Small children will poke their fingers into the gap under a robot's tilting head. We need a white cover round the neck that closes this gap at every angle from upright to 30 degrees back, 1,500 a year. Everything is measured from the neck's centre on the steel plate it stands on. A bracket 73 mm wide and 48 mm deep rises through the cover. The tilt axis runs sideways, 64 mm up. On it, 20 mm spring stacks and their nuts reach 58 mm either side. Two head plates, about 40 mm either side, dip below the axis. Behind it their lower edge runs straight, 13.4 mm from the axis, and at full tilt still rises by 15 degrees towards the rear. The head's shell has a slot 103 mm wide round the neck. Its rear edge, and the plate that closes it in front, turn about 44 mm from the axis. The plate has holes for tapping screws from below, 42 mm either side of the centre.

A gap stays constant while the head turns only if the cover is round about the tilt axis. The collar therefore starts as a stem of 98 × 56 mm and swells into part of a drum of 42 mm radius, centred on that axis. That leaves a gap of about 2 mm at the front and rear of the slot. With a 2.2 mm wall its inside radius is 39.8 mm. Below the rim the head plates reach 34 mm from the axis, so they turn inside with nearly 6 mm to spare. They come closest at full tilt, where they pass over the rear rim. Its inner edge is 39.5 mm behind the axis and 5 mm below it, so 39.5 × sin 15° + 5 × cos 15° − 13.4 leaves about 1.6 mm.

It is injection-moulded in white ABS. The open rim is 59 mm up, 5 mm below the axis. The drum is still widening there, so the part pulls off its core without slides. The sides lean out by 1 degree and are 100 mm apart at the rim, inside the 103 mm slot.

Notches of 11 mm radius in the sides clear the spring stacks by 1 mm. The foot has a 74 × 49 mm opening for the bracket. Two bosses, 11 mm high, take the screws from below, so none show.

CAD program (build123d, mm):

```python
"""Neck collar."""

from math import radians, tan
from build123d import *

THIN_WALL = 2.2  # the collar's wall
BOSS_DRAFT = 0.5
PILOT = {2.2: 1.7, 2.9: 2.3, 3.5: 2.8}
BOSS_D = 6.4  # takes a 2.9 tapping screw
PLATE_T = 5
TOP_PLATE_Z = 819
NECK_Z = TOP_PLATE_Z + PLATE_T
PIVOT_Z = 888
YOKE_W = 73
YOKE_L = 48
COLLAR, COLLAR_H, COLLAR_DRAFT, COLLAR_BLEND = (98, 56, 5), 59, 1, 8
DRUM_R = 42
DRUM_NOTCH_R = 11
COLLAR_BOSS_X, COLLAR_BOSS_H = 42, 11
SIDES = (-1, 1)
X = Vector(1, 0, 0)
Z = Vector(0, 0, 1)


def slope(angle):
    return tan(radians(angle))


def seat(point, way, across=None):
    """A place whose z axis points this way; for a screw, out of the work."""
    return Plane(point, x_dir=across, z_dir=way).location


def both(half):
    return [*half, *[(-u, v, r) for u, v, r in reversed(half)]]


def outline(corners, inset=0):
    """The face inside corners (u, v, radius)."""
    with BuildSketch() as sketch:
        Polygon(*[c[:2] for c in corners], align=None)
        for u, v, radius in corners:
            if radius:
                fillet(sketch.vertices().sort_by_distance((u, v, 0))[0], radius)
    return shrunk(sketch.face(), inset)


def shrunk(face, by):
    face = Face(face.outer_wire().offset_2d(-by, kind=Kind.INTERSECTION)) if by else face
    return face if face.normal_at().Z > 0 else Face(Wire([e.reversed() for e in reversed(face.outer_wire().order_edges())]))


def oblong(width, height, radius=0, inset=0):
    return outline(both([(width / 2, -height / 2, radius), (width / 2, height / 2, radius)]), inset)


def post(d, height, angle=BOSS_DRAFT):
    """A round boss or core pin, d across at z = 0."""
    return Solid.make_cone(d / 2, d / 2 - height * slope(angle), height)


def pilot(screw, depth):
    """The cored hole for a tapping screw, from its mouth at z = 0."""
    return post(PILOT[screw], depth)


def collar_skin(inset=0):
    """The stem, which swells to a drum about the pivot; it is open above."""
    width, depth, corner = COLLAR
    foot = depth / 2 - inset
    with BuildPart() as skin:
        with BuildSketch(Plane.YZ) as profile:
            add(outline(both([(foot, inset, 0), (foot + COLLAR_H * slope(COLLAR_DRAFT), COLLAR_H, 0)])))
            with Locations((0, PIVOT_Z - NECK_Z)):
                Circle(DRUM_R - inset)
            split(bisect_by=Plane.XZ.offset(-COLLAR_H))
            fillet(profile.vertices().group_by(Axis.Y)[1], COLLAR_BLEND + inset)
        extrude(amount=width, both=True)
        for s in SIDES:
            split(bisect_by=Plane((s * width / 2, 0, 0), z_dir=(-s, 0, slope(COLLAR_DRAFT))).offset(inset))
        flanks = skin.faces().sort_by(Axis.X)
        fillet([e for f in (flanks[0], flanks[-1]) for e in f.edges() if abs(e.center().Y) > 1], corner - inset)
    return skin.part


with BuildPart() as collar:
    add(collar_skin())
    add(collar_skin(THIN_WALL), mode=Mode.SUBTRACT)
    extrude(oblong(YOKE_W + 1, YOKE_L + 1, 0.5), THIN_WALL, mode=Mode.SUBTRACT)
    with Locations(seat((0, 0, PIVOT_Z - NECK_Z), X, Z)):
        Hole(DRUM_NOTCH_R)
    with Locations(*[(s * COLLAR_BOSS_X, 0) for s in SIDES]):
        add(post(BOSS_D, COLLAR_BOSS_H))
        add(pilot(2.9, COLLAR_BOSS_H), mode=Mode.SUBTRACT)

result = collar.part
```
